Two of these feed a 24 V brake coil, 0.33 A, through a motor's power socket. Heights are from the shaft's axis; lengths run rearward from the socket's centre line.

The cable plug takes a blade 0.8 × 1.5 with its tip at height 38.5. The blade goes up from inside through a slot of 1.0 × 1.7 in the socket's resin body, whose inner face is at 29.5. Pulling the plug must not draw the contact out. Below that face everything is later potted, up to 1.55 behind the centre line. A metal plate begins at 4.25.

A stranded lead, 1.1 over its insulation, has to be hooked on and soldered before potting, between resin and plate. The two contacts stand 2.2 apart. We use 40,000 a year.

Everything this contact does fits in one flat outline, so it is blanked from 0.8 mm brass C260 and tinned. Brass solders well, and 0.33 A through 1.2 mm² is a trivial load. At 40,000 a year a simple pierce-and-blank tool is enough.

The blade is 1.5 wide, with its tip narrowed to enter the plug. A shoulder 0.7 wide stops under the resin body at 29.5, so pulling the plug loads the shoulder; the potting holds the foot against pushing.

The foot turns rearward into a tag 2.8 high that ends at 3.75, which leaves 0.5 to the metal plate. Its 1.1 mm eye starts 0.25 beyond the resin's surface, so the joint stays in the open. The eye keeps 0.85 of brass above, below and behind it. Being flat, the two contacts keep 1.4 mm between them.

The part in CadQuery (millimetres):

```python
"""Brake contact."""

import cadquery as cq

NECK_END = 15
FRAME_L = 62
BAND_L = 8.5
PAD_Y = 29.5
PAD_END = 5.8
CONTACT_T = 0.8
CONTACT_W = 1.5
CONTACT_TOP = 38.5
CONTACT_SHOULDER = 0.7
TAG_Y = 25.6
TAG_W = 2.8
TAG_PROUD = 2.2
TAG_HOLE = 1.1
BAND_Z = NECK_END + FRAME_L
SOCKET_MIDDLE = BAND_Z + BAND_L / 2
RESIN_END = BAND_Z + PAD_END


def blade(top):
    """A contact from its tip down to its shoulder; x runs along the motor from the socket's middle, y is up."""
    w = CONTACT_W / 2
    return [(w, top - 0.8), (w - 0.3, top), (0.3 - w, top), (-w, top - 0.8), (-w, PAD_Y), (-w - CONTACT_SHOULDER, PAD_Y)]


w, low, high, end = CONTACT_W / 2, TAG_Y - TAG_W / 2, TAG_Y + TAG_W / 2, RESIN_END + TAG_PROUD - SOCKET_MIDDLE

result = (
    cq.Workplane("XY")
    .polyline(blade(CONTACT_TOP) + [(-w - CONTACT_SHOULDER, low), (end, low), (end, high), (w, high)])
    .close()
    .moveTo(end - TAG_W / 2, TAG_Y)
    .circle(TAG_HOLE / 2)
    .extrude(CONTACT_T)
)
```
